A 3.92 mm ground steel rod needs a bearing at the top of a gripper's air cylinder. The same part must close the rod seal's gland and take the piston's soft buffer at the end of each opening stroke, a blow estimated at 200 N.

Datum: floor of the seat in the aluminium housing, Z towards the piston. The seat is 9 mm in diameter and 1.7 mm deep, with a 9.7 mm groove from Z 0 to 0.8. The O-ring's gland, 5.6 mm in diameter, opens in the floor. Beyond the seat is the 10 mm bore. An air passage of 1.6 mm enters from one side at Z 1.1, and its air must get past you to the piston. The buffer is 8 mm in diameter.

Fit it by hand from the piston's side, before the rod. Dry air, 5 to 50 °C, no brass or bronze. 8,000 a year.

With bronze ruled out, acetal gives a bearing that slides well on steel and can also snap into place. It is injection moulded, 2 mm long, so it stands 0.3 mm proud of the seat and meets the buffer first. The blow presses it on to the seat's floor, not against its snaps.

The bore is 4.07 mm. The 0.15 mm of play covers moulding scatter and warmth.

The body is only 7.2 mm in diameter. Ribs 1.4 mm wide carry it out to the 9 mm seat, and air from the side passage flows between them.

At the floor end the ribs grow to barbs of 9.6 mm, which spring into the groove. A 55 degree split lets the bush close by the 0.6 mm needed to pass the seat. Once the rod fills the bore, it cannot close again, so the snap is locked.

CAD program (CadQuery, mm):

```python
"""Rod bush. Split, so that it closes to pass its seat and springs out into the groove; once the rod is in, it cannot close again.

Here Z runs against the brief's: Z 0 is the face towards the piston, and Z 2 lies on the seat's floor.
"""

from math import radians, tan
import cadquery as cq

EDGE = 0.2  # edge break
GUIDE_PLAY = 0.15  # between the rod and the moulded bore, across the diameter; with more, the piston's lands would touch the cylinder's bore
SEAT_EDGE = 0.1
BORE_D = 10
BUSH_SEAT_D = 9
BUSH_L = 2
BUSH_GROOVE_D, BUSH_GROOVE_W = 9.7, 0.8  # at the seat's floor, for the bush's barbs
SNAP_PLAY = 0.1
ROD_D = 3.92
BUSH_BORE, BUSH_D, BUSH_RIBS, BUSH_RIB_W = ROD_D + GUIDE_PLAY, 7.2, 8, 1.4
BUSH_GAP_ANGLE = 55  # the split stays open while the barbs pass through the seat
BUSH_BARB_D, BUSH_CATCH = BUSH_GROOVE_D - SNAP_PLAY, BUSH_L - BUSH_GROOVE_W + SNAP_PLAY

bore, seat, barb = BUSH_BORE / 2, BUSH_SEAT_D / 2, BUSH_BARB_D / 2
ring = (
    cq.Workplane("XZ")
    .polyline([(bore, 0), (seat, 0), (seat, BUSH_CATCH), (barb, BUSH_CATCH), (barb, BUSH_CATCH + SEAT_EDGE), (seat, BUSH_L),
               (bore + SEAT_EDGE, BUSH_L), (bore, BUSH_L - EDGE)])
    .close()
    .revolve(360, (0, 0, 0), (0, 1, 0))
)

ribs = (
    cq.Workplane("XY")
    .polarArray(BUSH_D / 2, 0, 360, BUSH_RIBS)
    .rect(BUSH_D / 2, BUSH_RIB_W)
    .extrude(BUSH_L)
)
reach = BORE_D * tan(radians(BUSH_GAP_ANGLE / 2))
gap = (
    cq.Workplane("XY")
    .polyline([(0, 0), (-BORE_D, reach), (-BORE_D, -reach)])
    .close()
    .extrude(BUSH_L)
)
outline = cq.Workplane("XY").circle(BUSH_D / 2).extrude(BUSH_L).union(ribs).cut(gap)

result = ring.intersect(outline)
```
